A side brush and its motor hang from the front end of a lifting arm. This piece is what the motor's foot is screwed to.

Datum: the motor's axis, at the foot's face.
- Motor foot: flange 70 mm across, a centring pilot 28 mm in diameter and 5 mm high, four M6 threads on a 56 mm circle at 45°. The motor's cable leaves through the pilot.
- Arm: two upright steel cheeks, 44 mm apart inside, which reach the piece from 40 to 80 mm behind the axis.
- Loads: motor and brush weigh 11 kg, 330 N with shocks. The road may push up with 100 N at the brush's front tips, 340 mm ahead of the axis. Motor torque peaks at 26 N·m.
- Wet, gritty surroundings.

Needed: 600 a year.

The worst section is where the cheeks begin, 40 mm behind the axis. There 100 N at the tips has a lever of 380 mm, giving 38 N·m. The plate is 44 mm wide and 8 mm thick, with a modulus of 469 mm³, so it sees 81 MPa. S235 yields at 235.

The outline is a disc of 84 mm with a straight tail. The disc backs the whole 70 mm foot with 7 mm to spare. The tail fits between the cheeks and runs to 80 mm, where both its edges are welded to them.

A 28.3 mm hole centres the pilot, and its 5 mm of height stays within the plate. Four 6.6 mm holes take the screws from above.

Everything lies in one plane, so the outline is laser-cut and the screw holes drilled. Coating follows once the cheeks are welded on.

The part in FreeCAD (millimetres):

```python
"""Head plate."""

import math
import FreeCAD as App
import Part
from FreeCAD import Vector

CLEAR = {3: 3.4, 4: 4.5, 5: 5.5, 6: 6.6, 8: 9, 10: 11, 12: 13.5}
EYE_GAP = 44
FLANGE_PCD = 56
PILOT_D = 28
HEAD_T = 8
HEAD_TAIL = 80


def circle_of(diameter, count, start=0):
    return [(diameter / 2 * math.cos(math.radians(start + 360 * k / count)), diameter / 2 * math.sin(math.radians(start + 360 * k / count))) for k in range(count)]


FLANGE_SCREWS = circle_of(FLANGE_PCD, 4, 45)

# Round head running into the straight tail
radius = 42
half = EYE_GAP / 2
y_join = math.sqrt(radius**2 - half**2)
left, right = Vector(-half, y_join, 0), Vector(half, y_join, 0)
head = Part.Arc(left, Vector(0, -radius, 0), right).toShape()
tail = Part.makePolygon([right, Vector(half, HEAD_TAIL, 0), Vector(-half, HEAD_TAIL, 0), left])
outline = Part.Wire([head] + tail.Edges)
plate = Part.Face(outline).extrude(Vector(0, 0, HEAD_T))

holes = [Part.makeCylinder((PILOT_D + 0.3) / 2, HEAD_T + 2, Vector(0, 0, -1))]
for x, y in FLANGE_SCREWS:
    holes.append(Part.makeCylinder(CLEAR[6] / 2, HEAD_T + 2, Vector(x, y, -1)))

result = plate.cut(holes)
Part.show(result)
```
